A navigation lidar on top of a truck has to be set level and stay so. Your part sits between the lidar and three fixed M8 studs.

Take the lidar's axis as the origin, x across, y back. The studs rise from a pedestal at (±66, -26) and (0, 36), with nuts below and above your part. The pedestal's top is 38 below it. The lidar weighs 2.4 kg. Its foot covers x = ±44 and y = -42 to 24, with M6 threads 13 deep in its underside at (±30, -28) and (±30, 12). From 18 above the foot's underside its body spreads to ±52 both ways.

It must be possible to take the lidar off without losing access to the levelling nuts. Indoors, with the shake of a truck on concrete floors. 150 a year.

Three studs define a plane without rocking, so a single flat plate is enough, tilted by the nuts below and locked by those above. It is laser-cut from 6 mm S235 and painted.

The outline is 164 x 102 with 12 mm corners, from y = -48 to 54. That leaves at least 16 mm from each stud's centre to the edge, twice what a nut needs. The stud holes are 9, so the plate can tilt a little without binding.

The lidar is held by four M6 x 16 screws from below through 6.6 holes; 10 mm of each reach into the foot. All nuts stay outside the foot. The rear one lies under the lidar's body, 18 mm up, and is reached from behind with a flat spanner.

CAD program (CadQuery, mm):

```python
"""Lidar plate. The lidar's axis stands at x = 0, y = 416 here, so every y is 416 more than in the brief."""

import cadquery as cq

LIDAR_Y = 416
LIDAR_PLATE_T = 6
STUDS = [(-66, 390), (66, 390), (0, 452)]
CLEAR = {3: 3.4, 4: 4.5, 5: 5.5, 6: 6.6, 8: 9, 10: 11, 12: 13.5, 16: 17.5}
SIDES = (-1, 1)

LIDAR_SCREWS = [(side * 30, y) for side in SIDES for y in (-28, 12)]

result = (
    cq.Workplane("XY")
    .center(0, LIDAR_Y + (54 - 48) / 2)
    .rect(2 * 82, 48 + 54)
    .extrude(LIDAR_PLATE_T)
    .edges("|Z")
    .fillet(12)
    .faces(">Z")
    .workplane(origin=(0, 0, 0))
    .pushPoints(STUDS)
    .hole(CLEAR[8])
    .faces(">Z")
    .workplane(origin=(0, LIDAR_Y, 0))
    .pushPoints(LIDAR_SCREWS)
    .hole(CLEAR[6])
)
```
